- Carries the sealing disc of a spring check and slides 6 mm to open. Heights are from the seat's upstream face, flow toward +z.
- Disc: soft, 24.4 mm across, 2 mm thick, hole 7.8 mm, front face at z 11.0.
- Seat lip: 22 to 23 mm diameter, at z 11.3.
- Disc retainer: lies on the disc's front, with its back at z 11.3. Its plug is 5.4 mm across for 1.3 mm, then 4.9 mm, 2.2 mm long in all, and is welded in.
- Cage: legs 26.85 mm apart at the narrowest; hub 10 mm across, its end at z 23.2, bore 6.35 mm narrowing to 6.15 at z 32.
- Spring: starts at z 16.5 when shut. One of two sizes, 13.2 to 15 mm or 17.9 to 20.5 mm across; the same holder takes both.
- Load: 18 bar from behind on a 22.5 mm circle, 716 N. Water to 70 °C.
- 40,000 a year, two per valve.

Backpressure bends this part like a round plate held at the lip, so thickness comes first. The plate is 4.2 mm thick, from the disc's back at z 13 to z 17.2, which leaves 6 mm to the hub. A groove 0.7 mm deep, from 12.4 to 21.6 mm diameter, centres either spring. Under it 3.5 mm remains. At its inner edge, for 1.8 MPa on a radius of 11.25 mm, the plate formula gives about 19 MPa. Acetal in warm water is allowed 22, so there is little in hand, and the thick plate cools slowly in the mould.

The rim, 26.4 mm across, surrounds the disc. An 8 mm hub inside it centres the disc and has a 5 mm socket, 2.7 mm deep: the plug's thick part melts into its wall, and the bottom keeps 0.5 mm free.

The 6 mm stem enters the cage's hub by 4.3 mm when shut. It is cored 3 mm, to keep its wall near 1.5 mm. A flat on the rim, 13 mm from the axis, takes the gate, so its stub stays clear of the legs.

CAD program (CadQuery, mm):

```python
"""Disc holder."""

import cadquery as cq

MOULD_R = 0.4
LIFT = 6
SEAT_LIP = 11.3
DISC_BITE = 0.3
CHECK_DISC_D = 24.4
CHECK_DISC_HOLE = 8
CHECK_DISC_T = 2
HOLDER_D, HOLDER_T, HOLDER_STEM, HOLDER_GUIDE, HOLDER_BORE = 26.4, 4.2, 6, 4.3, 3  # the plate bears 720 N at 18 bar of backpressure
NEST_ID, NEST_D, NEST_DEPTH = 12.4, 21.6, 0.7  # a groove in the holder's back takes either spring
GATE_FLAT = 13  # from the holder's axis: it keeps the gate's stub off the cage's legs
SOCKET_D = 5
SOCKET_L = 2.7
DISC_FACE = SEAT_LIP - DISC_BITE
HOLDER_BACK = DISC_FACE + CHECK_DISC_T + HOLDER_T
HOLDER_PARTING, HOLDER_END = HOLDER_BACK - 3.5, HOLDER_BACK + LIFT + HOLDER_GUIDE
NEST_Z = HOLDER_BACK - NEST_DEPTH


def section(*points):
    """Half the section of a round piece about z, from (diameter, z) points."""
    return cq.Workplane("XZ").polyline([(d / 2, z) for d, z in points]).close()


floor = DISC_FACE + CHECK_DISC_T
inside_corners = [
    (CHECK_DISC_HOLE, floor), (CHECK_DISC_D, floor),
    (NEST_D, NEST_Z), (NEST_ID, NEST_Z), (HOLDER_STEM, HOLDER_BACK),
    (HOLDER_BORE - 0.25, HOLDER_END - 2), (SOCKET_D, SEAT_LIP + SOCKET_L),
]


def is_inside_corner(edge):
    return edge.geomType() == "CIRCLE" and any(
        abs(2 * edge.radius() - d) < 1e-3 and abs(edge.Center().z - z) < 1e-3 for d, z in inside_corners
    )


holder = (
    section((SOCKET_D, SEAT_LIP), (CHECK_DISC_HOLE, SEAT_LIP), (CHECK_DISC_HOLE, floor), (CHECK_DISC_D, floor), (CHECK_DISC_D, SEAT_LIP),
            (HOLDER_D - 0.1, SEAT_LIP), (HOLDER_D, HOLDER_PARTING), (HOLDER_D - 0.1, HOLDER_BACK - 0.6), (HOLDER_D - 1.3, HOLDER_BACK),
            (NEST_D + 0.4, HOLDER_BACK), (NEST_D, NEST_Z), (NEST_ID, NEST_Z), (NEST_ID - 0.4, HOLDER_BACK), (HOLDER_STEM, HOLDER_BACK),
            (HOLDER_STEM - 0.2, HOLDER_END), (0, HOLDER_END), (0, HOLDER_END - 2), (HOLDER_BORE - 0.25, HOLDER_END - 2),
            (HOLDER_BORE, SEAT_LIP + SOCKET_L), (SOCKET_D, SEAT_LIP + SOCKET_L))
    .revolve(360, (0, 0, 0), (0, 1, 0))
    .edges().filter(is_inside_corner).fillet(MOULD_R)
)
beyond_flat = cq.Workplane("YZ", origin=(GATE_FLAT, 0, 0)).rect(HOLDER_D, 3 * HOLDER_END).extrude(HOLDER_D)

result = holder.cut(beyond_flat)
```
